A pocket gauge carries ten flat steel leaves, each with a set stone, that turn on one pin; this part holds both ends of the pin, 12 mm apart between its inner faces, and guards the closed leaves above and below while letting them swing out on either side. Measured from the pin's axis, the leaves reach 92.9 mm forward and 5.5 mm back and are up to 9 mm wide; the pin is 2.3 mm in diameter at the lower end and 3.4 mm at the upper, with two flats 1.95 mm apart, parallel to the tool's length, which must not turn. Under a hard grip, the stack of leaves and the spacer on top of it stop this part at the pin, once it has closed there by 0.55 mm. It must take 70 N of grip at mid-length without staying bent, open 3 mm at the pin for assembly, weigh at most 23 g and suit bare skin and daily wiping, at 10,000 a year.

The part needs two stiff covers that can also spring open, so I bend one strip to a long U. Hard-rolled stainless 301 needs no coating.

At 1 mm thick and 11 mm wide, an arm resting freely at both ends, 96 mm apart, sees 70 × 96 / 4 = 1,680 N mm under 70 N, or about 920 MPa, which calls for fully hard strip. It weighs about 18 g; at 1.5 mm it would weigh 27 g.

The inside bend radius is 5 mm, since hard strip needs at least four thicknesses. The bend's inner face lies 95 mm from the pin, 2.1 mm beyond the leaves, and the round ends reach 6 mm behind it to cover their roots.

The holes are 2.4 mm below and 3.7 mm above, both with flats 2 mm apart, so they key the pin. The 0.2 mm edge radii suit the hand.

Strip of the finished width is pierced, parted, bent across its rolling direction and tumbled.

The model, in CadQuery:

```python
"""Handle."""

import cadquery as cq

HANDLE_L, HANDLE_W, HANDLE_H, HANDLE_T = 102, 11, 14, 1
HANDLE_BEND_R, HANDLE_EDGE_R = 5, 0.2
HANDLE_NOSE = 6  # from the pivot to the round ends
KEY_D, KEY_W = 3.7, 2  # with two flats, in the upper arm
TAIL_HOLE = 2.4  # with the same flats, in the lower arm


def keyed_hole(d):
    flats = cq.Workplane("XY").rect(2 * d, KEY_W).extrude(HANDLE_T)
    return cq.Workplane("XY").circle(d / 2).extrude(HANDLE_T).intersect(flats)


back = HANDLE_L - HANDLE_NOSE
bend = HANDLE_BEND_R + HANDLE_T
front = -2 * HANDLE_NOSE  # the arms start long and are trimmed to the round ends

handle = (
    cq.Workplane("XZ")
    .moveTo(front, 0)
    .lineTo(back - bend, 0)
    .tangentArcPoint((back, bend), relative=False)
    .lineTo(back, HANDLE_H - bend)
    .tangentArcPoint((back - bend, HANDLE_H), relative=False)
    .lineTo(front, HANDLE_H)
    .lineTo(front, HANDLE_H - HANDLE_T)
    .lineTo(back - bend, HANDLE_H - HANDLE_T)
    .tangentArcPoint((back - HANDLE_T, HANDLE_H - bend), relative=False)
    .lineTo(back - HANDLE_T, bend)
    .tangentArcPoint((back - bend, HANDLE_T), relative=False)
    .lineTo(front, HANDLE_T)
    .close()
    .extrude(HANDLE_W / 2, both=True)
)

# round ends
ends = cq.Workplane("XY").center(back, 0).slot2D(2 * HANDLE_L, HANDLE_W).extrude(HANDLE_H)
handle = handle.intersect(ends)

# all edges but those across the bends and the upright ones at the round ends
handle = (
    handle.edges("not |Y")
    .filter(lambda e: e.geomType() != "LINE" or e.Center().x > 0)
    .fillet(HANDLE_EDGE_R)
)

handle = handle.cut(keyed_hole(TAIL_HOLE))
handle = handle.cut(keyed_hole(KEY_D).translate((0, 0, HANDLE_H - HANDLE_T)))

result = handle
```
